Floor of a rover's electronics box; 2 a year. Datum: middle of the frame's front edge, x rearward, y sideways, in mm.

- It lies on rails 20 wide with M5 slots: lengthwise at y ±232, crosswise at x 10, 140, 230, 420. Frame outline 430 × 484.
- Posts, 20 square, pass at x 140 and 420, y ±190.
- M5 bolts of an underbody unit pass at x 140 and 230, y ±150.
- Battery, 4.3 kg, 86 × 390, centred at x 77; two 25 mm straps at y ±95. Landing load 210 N, five times its weight.
- Units with two M4 screws each (x, y ± spacing): 190 and 360, ±150 ± 39; 280, ±160 ± 34; 297, −58 ± 51; 287, 58 ± 46; 347, 45 ± 28; 363, −58 ± 34; 390, 40 ± 46.
- Circuit board on M3 posts: x 165, y −70, −6.5, 70; x 237, y −70, 12, 70.

Units are swapped from above, with no hand underneath.

One flat sheet does it: 5052-H32, 2 mm thick, cut on the laser to 429 × 483 so that it stays 0.5 mm inside the frame all round. It weighs about 1.1 kg.

The battery stands between the cross rails at x 10 and 140, a clear span of 110 mm. If each strap position carries 105 N on a strip 60 mm wide, the stress is 105 × 110/4 / 40 mm³ = 72 MPa, under half of the yield strength of about 160 MPa.

Two millimetres hold fewer than three pitches of an M4 thread. The 22 unit holes are therefore 5.4 mm, for clinch nuts, and the six board holes 4.2 mm, for clinched standoffs. Screws then go in from above with nothing to hold below.

The posts get openings of 22 mm, 1 mm clear on each side. Four slots of 31 × 4 mm beside the battery pass the straps. Holes of 5.5 mm take the M5 screws into the rails and the underbody unit's bolts.

The model, in FreeCAD:

```python
"""Floor. x = 0 lies 65 mm behind the frame's front edge; z = 0 is the underside."""

import FreeCAD as App
import Part
from FreeCAD import Vector

BOTH = (-1, 1)
CLEAR = {3: 3.4, 4: 4.5, 5: 5.5, 6: 6.6, 8: 9, 10: 11}
RAIL = 20
HALF = RAIL / 2
FRONT_X = -75
SIDE_RAIL = 430
SIDE_Y = 232
FRAME_SIDE, CAGE_FRONT = SIDE_Y + HALF, FRONT_X + HALF
FRAME_REAR = CAGE_FRONT + SIDE_RAIL
CROSS_X, BOX_POST_Y = (75, 165, FRAME_REAR - HALF), 190
BEAM_X = CAGE_FRONT + HALF
FLOOR_T = 2
FLOOR_SCREWS, BEAM_FLOOR_SCREWS = [(x, s * SIDE_Y) for x in (-20, 130, 300) for s in BOTH], [(BEAM_X, s * 110) for s in BOTH]
BATTERY = (86, 390, 80)
BATTERY_X = 12
STRAP_Y = 95
STRAP_W = 25
CLINCH_HOLE, STANDOFF = 5.4, (3, 4.2, 10)
BOARD_AT = (140, 0)
BOARD_SCREWS = [(x, y) for x, middle in ((-40, -6.5), (32, 12)) for y in (-70, middle, 70)]
UNITS = {
    "Wheel driver": ((45, 66, 22), [(x, s * 150) for x in (125, 295) for s in BOTH]),
    "Converter": ((44, 56, 20), [(215, -160)]),
    "Radio": ((36, 56, 14), [(215, 160)]),
    "Computer": ((80, 90, 32), [(232, -58)]),
    "Fuse block": ((44, 80, 30), [(222, 58)]),
    "Contactor": ((42, 44, 46), [(282, 45)]),
    "Safety relay": ((44, 56, 24), [(298, -58)]),
    "Chopper": ((38, 80, 26), [(325, 40)]),
}
EAR = 6
BAR_BOX_SCREW_Y = 150


def rounded_plate(x, y, length, width, radius):
    """A plate of the floor's thickness, centred on (x, y), with rounded corners."""
    box = Part.makeBox(length, width, FLOOR_T, Vector(x - length / 2, y - width / 2, 0))
    corners = [e for e in box.Edges if e.BoundBox.ZLength > FLOOR_T / 2]
    return box.makeFillet(radius, corners)


def slot(x, y, length, width):
    """A slot along y through the floor, centred on (x, y)."""
    r, h = width / 2, length / 2 - width / 2
    a, b = Vector(x + r, y - h, 0), Vector(x + r, y + h, 0)
    c, d = Vector(x - r, y + h, 0), Vector(x - r, y - h, 0)
    outline = Part.Wire([
        Part.LineSegment(a, b).toShape(),
        Part.Arc(b, Vector(x, y + length / 2, 0), c).toShape(),
        Part.LineSegment(c, d).toShape(),
        Part.Arc(d, Vector(x, y - length / 2, 0), a).toShape(),
    ])
    return Part.Face(outline).extrude(Vector(0, 0, FLOOR_T))


UNIT_SCREWS = [(x, y + s * (size[1] / 2 + EAR)) for size, places in UNITS.values() for x, y in places for s in BOTH]
BOX_POSTS = [(x, s * BOX_POST_Y) for x in (CROSS_X[0], CROSS_X[2]) for s in BOTH]
BAR_BOX_SCREWS = [(x, s * BAR_BOX_SCREW_Y) for x in CROSS_X[:2] for s in BOTH]
BOARD_POSTS = [(BOARD_AT[0] + x, BOARD_AT[1] + y) for x, y in BOARD_SCREWS]
FLOOR_HOLES = [(x, y, d) for d, places in ((CLINCH_HOLE, UNIT_SCREWS), (STANDOFF[1], BOARD_POSTS)) for x, y in places]

part = rounded_plate(CAGE_FRONT + SIDE_RAIL / 2, 0, SIDE_RAIL - 1, 2 * FRAME_SIDE - 1, 3)

tools = [rounded_plate(x, y, RAIL + 2, RAIL + 2, 1.5) for x, y in BOX_POSTS]
for x, y in FLOOR_SCREWS + BEAM_FLOOR_SCREWS + BAR_BOX_SCREWS:
    tools.append(Part.makeCylinder(CLEAR[5] / 2, FLOOR_T, Vector(x, y, 0)))
for sx in BOTH:
    for sy in BOTH:
        tools.append(slot(BATTERY_X + sx * (BATTERY[0] + 2) / 2, sy * STRAP_Y, STRAP_W + 6, 4))
for x, y, d in FLOOR_HOLES:
    tools.append(Part.makeCylinder(d / 2, FLOOR_T, Vector(x, y, 0)))

result = part.cut(tools)
Part.show(result)
```
